The gearmotor that tilts a welding positioner sits in a steel stand that is open at the back, and this part closes it. Depths run from the inside of the front wall, heights from the floor. The side walls are 10 mm thick and 1080 mm apart outside; their rear edges slope from depth 810 at height 50 to depth 445 at height 1310. Above that, the roof's rear edge is upright at depth 445: its sides rise to 1390, then slope in to a flat ridge 420 mm wide at 1720. M4 threads sit in the middle of the walls' edges, 210 and 1110 mm down the slope. The stand's base is at height 45. The cover comes off for service; 40 a year.

Two flat areas meet at one line, so a single sheet with one bend of about 16° closes the whole back. It is laser-cut and bent from 3 mm S235, which does not drum or dent easily over more than a metre of free width.

The sheet is 1086 mm wide and so covers both walls with 3 mm to spare. Its upper corners are cut at 45° to follow the roof. The lower edge ends 5 mm above the base, so the cover does not jam on weld beads or dirt. Four 4.5 mm holes meet the threads in the wall edges. All the screws are on the sloping part, within easy reach.

The price of one piece is its weight, about 41 kg, so two people take it off. Its rims are broken by 0.3 mm for their hands.

The part in build123d (millimetres):

```python
"""Stand cover. x is the depth from the inside of the front wall plus 390, y = 0 the stand's middle, z the height from the floor."""

import math
from types import SimpleNamespace as Sizes
from build123d import *

CENTRE = [(0, 0)]


def corners(dx, dy, x=0, y=0):
    return [(x + i * dx / 2, y + j * dy / 2) for i, j in ((-1, -1), (1, -1), (1, 1), (-1, 1))]


def row(pitch, count, x=0, y=0):
    return [(x + pitch * (k - (count - 1) / 2), y) for k in range(count)]


CLEAR = {3: 3.4, 4: 4.5, 5: 5.5, 6: 6.6, 8: 9, 10: 11, 12: 13.5, 16: 17.5, 20: 22}
EDGE_BREAK = 0.3  # at 45 degrees, on the cut edges of the large plates that a hand meets
FLOOR_PLATE = Sizes(size=(1500, 1110, 25), y=745)
STAND = Sizes(base=(1200, 960, 20), base_y=770, screws=[(x, y) for x in (-570, 570) for y in (-420, 0, 420)], w=1080, eave=1390, ridge=(420, 1720), front=370, front_t=20, t=10, back=(1200, 835), cover=3,
              inlets=row(60, 2, 1050, 120), earth=(1000, 190), jacks=corners(1140, 740))
LOW = (Align.CENTER, Align.CENTER, Align.MIN)
HERE = Location()
SIDE = Rot(90, 0, 0)  # sketch in x and z, heights toward -y


def boss(d, z0, z1, places=CENTRE, on=HERE, mode=Mode.ADD):
    with Locations(*[on * Pos(x, y, min(z0, z1)) for x, y in places]):
        Cylinder(d / 2, abs(z1 - z0), align=LOW, mode=mode)


def bore(d, z0, z1, places=CENTRE, on=HERE):
    boss(d, z0, z1, places, on, Mode.SUBTRACT)


def outline(points):
    """A closed sketch through (x, y) or (x, y, corner radius)."""
    flat = [p[:2] for p in points]
    area = sum(a[0] * b[1] - a[1] * b[0] for a, b in zip(flat, flat[1:] + flat[:1]))
    with BuildSketch() as plan:
        Polygon(*(flat if area > 0 else flat[::-1]), align=None)
        for x, y, radius in (p for p in points if len(p) == 3):
            fillet(plan.vertices().sort_by_distance((x, y, 0))[0], radius)
    return plan.sketch


def prism(sketch, z0, z1, on=HERE, mode=Mode.ADD):
    extrude(on * Pos(0, 0, z0) * sketch, z1 - z0, dir=Plane(on).z_dir, mode=mode)


def is_sharp(edge, part):
    a, b = (face.normal_at(edge @ 0.5) for face in part.faces() if edge in face.edges())
    return a.dot(b) < 0.5


def break_edges(sheet, t):
    """Chamfers both rims of all that is cut so far in a flat or bent sheet of thickness t: its sharp edges, but for those that run through it."""
    chamfer([e for e in sheet.edges() if abs(e.length - t) > 0.01 and is_sharp(e, sheet.part)], EDGE_BREAK)


def fold(line, t, radius, width):
    """Bent sheet, width along y. The line (x, z) is its underside; the metal lies to the left of it."""
    points = [Vector(x, z) for x, z in line]
    ways = [(b - a).normalized() for a, b in zip(points, points[1:])]
    under, over = [], []
    for point, before, after in zip(points, ways[:1] + ways, ways + ways[-1:]):
        left = Vector(-before.Y - after.Y, before.X + after.X) * (t / (1 + before.dot(after)))
        turn = before.cross(after).Z
        radii = [(), ()] if abs(turn) < 1e-9 else [(radius + t,), (radius,)] if turn > 0 else [(radius,), (radius + t,)]
        under.append((point.X, point.Y, *radii[0]))
        over.append(((point + left).X, (point + left).Y, *radii[1]))
    prism(outline(under + over[::-1]), -width / 2, width / 2, SIDE)


def leg(line, k):
    """The frame of a bent sheet's leg k: on its underside at the corner where it starts, x along it, z through the metal."""
    (x0, z0), (x1, z1) = line[k], line[k + 1]
    return Pos(x0, 0, z0) * Rot(0, -math.degrees(math.atan2(z1 - z0, x1 - x0)), 0)


STAND_Z = FLOOR_PLATE.size[2] + STAND.base[2]
STAND_BACK_LINE = [(STAND.back[1], STAND.ridge[1]), (STAND.back[1], STAND.eave - 80), (STAND.back[0], STAND_Z + 5)]
STAND_BACK_SCREWS = corners(900, STAND.w - STAND.t, 660)

with BuildPart() as cover:
    fold(STAND_BACK_LINE, STAND.cover, STAND.cover, STAND.w + 6)
    for s in (-1, 1):
        prism(outline([(0, s * STAND.ridge[0] / 2), (STAND.ridge[1] - STAND.eave + 3, s * (STAND.w / 2 + 3)), (0, s * (STAND.w / 2 + 3))]), 0, STAND.cover, leg(STAND_BACK_LINE, 0), Mode.SUBTRACT)
    break_edges(cover, STAND.cover)
    bore(CLEAR[4], 0, STAND.cover, STAND_BACK_SCREWS, leg(STAND_BACK_LINE, 1))

result = cover.part
```
